Cables run through the middle of a robot arm's joints, where the motor shaft spins at up to 3,500 rpm. This part keeps the two apart. It turns slowly with the joint's output, up to 180 degrees each way. Three large joints in each machine share it, so 600 a year.

Datum: the reducer's output face, z toward the next link. The output flange holds it in a 20 mm bore from z 1.5 to 9. At the other end it carries a bearing of 20 mm bore from −113.5 to −109.5, and an angle-encoder ring of the same bore just behind. Two fixed circuit boards with 22 mm holes follow, the last ending at −130.2.

The narrowest spinning bore around it is 21 mm. Inside lies a loose bundle, 6.5 mm thick, and a plastic anchor of 15.8 mm plugs into the front mouth.

No torque passes through, so a thin tube is enough. The 21 mm spinning bore caps the outside, and the bearing and encoder ring want a nominal 20. I grind it to 19.95, which leaves 0.5 mm to the fast shaft and a thin gap for the adhesive at flange, bearing and ring.

A bore of 16 mm takes the anchor and leaves the cables plenty of room to twist. The wall is then 2 mm, stiff enough over this length with support at both ends.

Drawn 304 tube suits it: it comes close to size, and stays clean where no one can oil it. It is faced to 140.2 mm. The front ends flush at z 9, and the rear stands 1 mm beyond the last board, so the cores never touch the board's edge.

Both mouths are rounded to 1.2 mm inside, so that no sharp edge can meet the cores.

CAD program (CadQuery, mm):

```python
"""Large output shaft."""

import cadquery as cq

REAR_WALL = 12
OUTPUT_FLANGE = 5
BRAKE_LENGTH = 13
ENCODER_POST = 15
DRIVE_POST = 8
BOARD = 1.6

length = 79
inner = (20, 27, 4)
tube_bore = 16
out_z = 21

wall_z = out_z - length
back_z = wall_z - REAR_WALL
brake_z = back_z - BRAKE_LENGTH
encoder_z = brake_z - ENCODER_POST - BOARD
drive_z = encoder_z - DRIVE_POST - BOARD
link_z = out_z + OUTPUT_FLANGE
pilot_z = link_z + 4


def output_shaft_profile():
    """z = 0 is the reducer's output face. Bonded in the output flange, it carries bearing and encoder ring at its rear end; both mouths are rounded for the cables."""
    r, end, front = inner[0] / 2 - 0.025, drive_z - out_z - 1, pilot_z - out_z
    lip = 0.3 * (inner[0] - tube_bore)
    return r, end, front, lip


r, end, front, lip = output_shaft_profile()

body = (
    cq.Workplane("XY", origin=(0, 0, end))
    .circle(r)
    .circle(tube_bore / 2)
    .extrude(front - end)
)
body = body.faces("<Z or >Z").edges(cq.selectors.RadiusNthSelector(0)).fillet(lip)
body = body.faces("<Z or >Z").edges(cq.selectors.RadiusNthSelector(-1)).chamfer(0.3)

result = body
```
